This rocking lever turns the piston's stroke into jaw travel in a small air gripper. Its pivot, the datum, is a bronze bush of 5.52 mm outside diameter in a body slot 9 mm wide; 10 mm to one side, a 2.5 mm drive pin moves 2.325 mm up and down from level, inside a fork 4.2 mm wide that a second, opposed lever shares. Above, it must push a jaw 3.4 mm sideways through a slot 4 mm wide that spans heights of 6.6 to 10.6 mm, passing a window 5 mm wide; the pin gives it up to 83 N, three times a second for 10 million cycles, and 4,000 are needed a year.

Pin and jaw both slide on the lever under line contact, so it is 42CrMo4, milled from flat bar and hardened through. The pin swings it by atan(2.325 / 10) = 13.1° each way, and 3.4 mm of jaw travel then sets the upper arm: 3.4 / (2 × sin 13.1°) = 7.5 mm. The tip is a 3.94 mm round that rolls and slides in the jaw's slot with 0.06 mm of play, on a neck slimmed to 2.8 mm so that only the round touches. The body is 4 mm thick. Towards the pin it is halved to 1.9 mm, so two levers pass each other in the fork. The pin's slot is 2.56 mm wide and open at its end, which lets the lever slide on from the side. Each prong is 1.32 mm deep and sees about 280 MPa, even taken from the slot's bottom.

The part in CadQuery (millimetres):

```python
"""Lever."""

import cadquery as cq

LEAD = 0.3  # lead-in chamfer
LEVER_ARM, LEVER_T, LEVER_HUB_D, LEVER_BORE = 7.5, 4, 8.2, 5.5
LEVER_TIP_D, LEVER_NECK_W, LEVER_ROOT_W = 3.94, 2.8, 7  # the tip runs as hardened, with 0.06 of play
LEVER_FORK_W, LEVER_FORK_L, LEVER_SLOT_W, LEVER_SLOT_END = 5.2, 11.6, 2.56, 9.7  # 0.06 of play on the drive pin
LEVER_LAP_X, LEVER_LAP_T = 6.8, 1.9  # the two inner arms pass each other on the drive pin
LEVER_INSIDE_R, LEVER_END_R = 1.2, 0.6


def lever_outline():
    """The pivot is the origin; the slotted arm points to -x, the tip to +y."""
    neck_y = LEVER_ARM - LEVER_TIP_D / 4
    return (
        cq.Sketch()
        .circle(LEVER_HUB_D / 2)
        .push([(-LEVER_FORK_L / 2, 0)])
        .rect(LEVER_FORK_L, LEVER_FORK_W)
        .reset()
        .polygon([(-LEVER_ROOT_W / 2, 0), (LEVER_ROOT_W / 2, 0), (LEVER_NECK_W / 2, neck_y),
                  (-LEVER_NECK_W / 2, neck_y), (-LEVER_ROOT_W / 2, 0)])
        .push([(0, LEVER_ARM)])
        .circle(LEVER_TIP_D / 2)
        .reset()
        .clean()
        .vertices()
        .filter(lambda v: v.X > -LEVER_LAP_X and LEVER_HUB_D / 4 < abs(v.Y) < LEVER_ARM - 0.01)
        .fillet(LEVER_INSIDE_R)
        .reset()
        .push([(-LEVER_FORK_L, 0)])
        .slot(2 * (LEVER_FORK_L - LEVER_SLOT_END), LEVER_SLOT_W, mode="s")
        .reset()
        .vertices("<X")
        .fillet(LEVER_END_R)
        .reset()
    )


outline = lever_outline()
lap = (
    cq.Workplane("XY")
    .box(LEVER_FORK_L, LEVER_HUB_D, LEVER_T, centered=(False, True, False))
    .translate((-LEVER_LAP_X - LEVER_FORK_L, 0, LEVER_LAP_T - LEVER_T / 2))
)
lever = (
    cq.Workplane("XY")
    .placeSketch(outline)
    .extrude(LEVER_T / 2, both=True)
    .cut(lap)
    .faces(">Z")
    .workplane(origin=(0, 0, 0))
    .cskHole(LEVER_BORE, LEVER_BORE + 2 * LEAD, 90)
)

result = lever
```
